- Back plate of a small hood that protects an obstacle sensor on the end of a rail cart.
- Datum: centre of the sensor cable's hole in the cart's skirt.
- The skirt has M4 threads for this part at (±46, ±19) mm, and two more for the sensor's bracket at (−23, ±15) mm. The bracket lies on this part's front, and its screws pass through.
- A rubber grommet in the cable hole stands 2 mm proud of the skirt and is 16.4 mm across.
- The hood is folded from 2 mm steel sheet, 68 mm wide and 62 mm high, centred on the datum, and stands on the front face.
- Only knocks and its own weight to carry; indoor dust and oil.
- Two a cart, 100 a year.

The hood needs a foot that can be screwed on from the front with the hood already in place. I make the plate 108 mm wide, so 20 mm shows on each side of the 68 mm hood. The screws at ±46 mm are then 12 mm from the hood's walls, with room for a head and a key. The height is the hood's own 62 mm.

It is 2 mm DC01, the same thickness as the hood, so the two weld together without one burning through first. That thickness also matches the grommet: it stands 2 mm proud, so it ends flush in the 22 mm hole that lets the plate lie flat on the skirt.

All six screw holes are 4.5 mm, clearance for M4. Laser cutting makes the whole part in one pass, with 3 mm corners and no folds. It is painted after welding.

The model, in build123d:

```python
"""Hood base."""

from functools import cache
from build123d import *

SHEET_T = 2
HOOD_H = 62
HOOD_BASE_W = 108
HOOD_SCREWS = (92, 38)
SENSOR_FOOT_X = 23
SENSOR_FOOT_PITCH = 30
CLEAR = {3: 3.4, 4: 4.5, 5: 5.5, 6: 6.6, 8: 9, 10: 11, 12: 13.5, 16: 17.5}


def corners(w, h, x=0, y=0):
    return [(x + i * w / 2, y + j * h / 2) for i in (-1, 1) for j in (-1, 1)]


SENSOR_FOOT_HOLES = [(-SENSOR_FOOT_X, y * SENSOR_FOOT_PITCH / 2) for y in (-1, 1)]


@cache
def make_hood_base():
    with BuildPart() as base:
        with BuildSketch():
            RectangleRounded(HOOD_BASE_W, HOOD_H, 3)
        extrude(amount=SHEET_T)
        Hole(22 / 2)
        with Locations(*corners(*HOOD_SCREWS), *SENSOR_FOOT_HOLES):
            Hole(CLEAR[4] / 2)
    return base.part


result = make_hood_base()
```
